Gripper users need two compressed-air ports on top of a robot's forearm. The forearm has a flat round boss, 42 mm across, with a 22 mm hole through its middle and M3 threads 15 mm to either side of the centre. Inside, two 4 mm tubes at 6 bar end in push-in fittings with 8 mm round bodies and M5 threads 4 mm long. These are screwed to the part first and must pass through the hole with it. Outside, users screw in M5 fittings of their own, often and not always gently. The joint is hosed down, so it must seal to IP65. 300 pieces a year.

The hole and the users' fittings decide the layout. Two 8 mm fittings must pass a 22 mm opening side by side, and for them alone 10 mm between the ports would do. That is too close for the users' side. Many M5 fittings have a 10 mm hexagon, 11.5 mm over its corners, and beside one of these a second can't be turned at 10 mm: its corners need at least 0.8 mm more than there is. So I set the ports 12 mm apart, where two such hexagons clear each other by nearly 0.5 mm even corner to corner. The inner bodies measure 20 mm over both, with 4 mm between them, and pass the hole with 1 mm to spare on either side.

Each port is one M5 thread right through the part, 11 mm long. The inner fitting uses 4 mm of it, which leaves 7 mm for the user's.

The part is turned from 6061-T6. A spigot of 21.96 mm centres it in the hole and gives the threads their length. The flange is 40 mm across and 3.5 mm thick, so it stays within the boss, and has two 3.4 mm holes for the M3 screws. A groove for an O-ring would add a cut and a part; flange sealant on the flat joint does the same for something so seldom removed. If a user strips a thread, only this plate is replaced, not the forearm.

The model, in build123d:

```python
"""Air port plate, drawn upside down: z runs from its outer face into the forearm."""

import math
from collections import namedtuple
from build123d import *

FLAT = Plane.XY
FIT = 0.04  # play of a pilot in its seat, taken off the made shaft or added round a bought one
LEAD = 0.5  # lead-in chamfer
PITCH = {3: 0.5, 4: 0.7, 5: 0.8, 6: 1, 8: 1.25}
CLEAR = {3: 3.4, 4: 4.5, 5: 5.5, 6: 6.6, 8: 9}
UP = (Align.CENTER, Align.CENTER, Align.MIN)
Holes = namedtuple("Holes", "plane points d mouth end")
Taps = namedtuple("Taps", "plane points size mouth end")
Bore = namedtuple("Bore", "plane mouth steps")  # steps: (diameter, floor), with a third word for a seat that has a lead-in
Round = namedtuple("Round", "start outside inside lead radii", defaults=[LEAD, {}])  # a turned piece; both lists: (diameter, up to z); radii: of the corners (diameter, z)
Notch = namedtuple("Notch", "plane start end mouth floor")  # the cutter's centre runs from start to end
NOTCH = 4


def polar(r, angle, x=0, y=0):
    return x + r * math.cos(math.radians(angle)), y + r * math.sin(math.radians(angle))


PORT_BORE = 22
PORT_SCREWS, AIR_PORTS = [(-15, 0), (15, 0)], [(0, -6), (0, 6)]  # the ports' distance lets users turn two 10 mm hexagons side by side
PORT_PLATE = Round(0, [(40, 3.5), (PORT_BORE - FIT, 11)], [])
AIR_TAPS, PORT_HOLES = Taps(FLAT, AIR_PORTS, 5, 0, PORT_PLATE.outside[-1][1]), Holes(FLAT, PORT_SCREWS, CLEAR[3], 0, PORT_PLATE.outside[0][1])


def outline(circles, inset=0, z=0, plane=FLAT):
    """The face inside a band that runs anticlockwise round the circles (x, y, r)."""
    turns = [math.degrees(math.atan2(b[1] - a[1], b[0] - a[0]) - math.acos((a[2] - b[2]) / math.dist(a[:2], b[:2]))) for a, b in zip(circles, circles[1:] + circles[:1])]
    arcs = []
    for (x, y, r), first, last in zip(circles, turns[-1:] + turns, turns):
        sweep = (last - first) % 360 if r > 0 else -((first - last) % 360)
        arcs.append([plane.from_local_coords((*polar(r - inset, first + sweep * part, x, y), z)) for part in (0, 0.5, 1)])
    edges = []
    for arc, following in zip(arcs, arcs[1:] + arcs[:1]):
        edges += [Edge.make_three_point_arc(*arc), Edge.make_line(arc[2], following[0])]
    return Face(Wire(edges))


def lofted(faces, ruled=True):
    return Solid.make_loft([face.outer_wire() for face in faces], ruled)


def prism(circles, z0, z1, inset=0, draft=0, plane=FLAT):
    """The outline drawn from z0 to z1; with draft it narrows on the way."""
    return lofted([outline(circles, inset, z0, plane), outline(circles, inset + draft * abs(z1 - z0), z1, plane)])


def turned(points, plane=FLAT, radii=()):
    """A solid of revolution about the plane's normal, through (diameter, z)."""
    section = Face(Wire.make_polygon([plane.from_local_coords((d / 2, 0, z)) for d, z in points]))
    for (d, z), radius in dict(radii).items():
        section = section.fillet_2d(radius, section.vertices().sort_by_distance(plane.from_local_coords((d / 2, 0, z)))[:1])
    return Solid.revolve(section, 360, Axis(plane.origin, plane.z_dir))


def rod(plane, *points):
    """A solid of revolution that is closed at both ends."""
    return turned([(0, points[0][1]), *points, (0, points[-1][1])], plane)


def disc(d, z0, z1, plane=FLAT, points=((0, 0),), mode=Mode.ADD):
    """Adds or cuts a cylinder at each point."""
    with Locations(plane), Locations(*[(x, y, min(z0, z1)) for x, y in points]):
        Cylinder(d / 2, abs(z1 - z0), align=UP, mode=mode)


def cut(*features):
    """Machines holes, threads, notches and stepped bores into the piece that is being built."""
    for f in features:
        if isinstance(f, Bore):
            way, top, points = math.copysign(1, f.steps[0][1] - f.mouth), f.mouth, []
            for d, floor, *seat in f.steps:
                points += [(d + 2 * LEAD, top), (d, top + way * LEAD), (d, floor)] if seat else [(d, top), (d, floor)]
                top = floor
            add(rod(f.plane, *points), mode=Mode.SUBTRACT)
        elif isinstance(f, Notch):
            add(prism([(*f.start, NOTCH / 2), (*f.end, NOTCH / 2)], f.mouth, f.floor, plane=f.plane), mode=Mode.SUBTRACT)
        elif isinstance(f, Taps):
            disc(f.size, f.mouth, f.end, f.plane, f.points, Mode.SUBTRACT)
            disc(f.size - PITCH[f.size], f.mouth, f.end + math.copysign(3 * PITCH[f.size], f.end - f.mouth), f.plane, f.points, Mode.SUBTRACT)
        else:
            disc(f.d, f.mouth, f.end, f.plane, f.points, Mode.SUBTRACT)


def contour(piece, steps, side):
    """The outside (side 1) or inside (-1) of a turned piece as (diameter, z), with a lead-in on each edge that has no radius."""
    points, sizes, start = [], [d for d, _ in steps], piece.start
    for k, (d, end) in enumerate(steps):
        for z, way, other in ((start, 1, sizes[k - 1] if k else None), (end, -1, sizes[k + 1] if k + 1 < len(sizes) else None)):
            lead = min(piece.lead, (end - start) / 4) if d and (d, z) not in piece.radii and (other is None or side * (d - other) > 1.5) else 0
            points += [(d - 2 * side * lead, z), (d, z + way * lead)][::way] if lead else [(d, z)]
        start = end
    return points


def turning(piece):
    inside = contour(piece, piece.inside or [(0, piece.outside[-1][1])], -1)
    return turned(contour(piece, piece.outside, 1) + inside[::-1], radii=piece.radii)


with BuildPart() as part:
    add(turning(PORT_PLATE))
    cut(AIR_TAPS, PORT_HOLES)

result = part.part
```
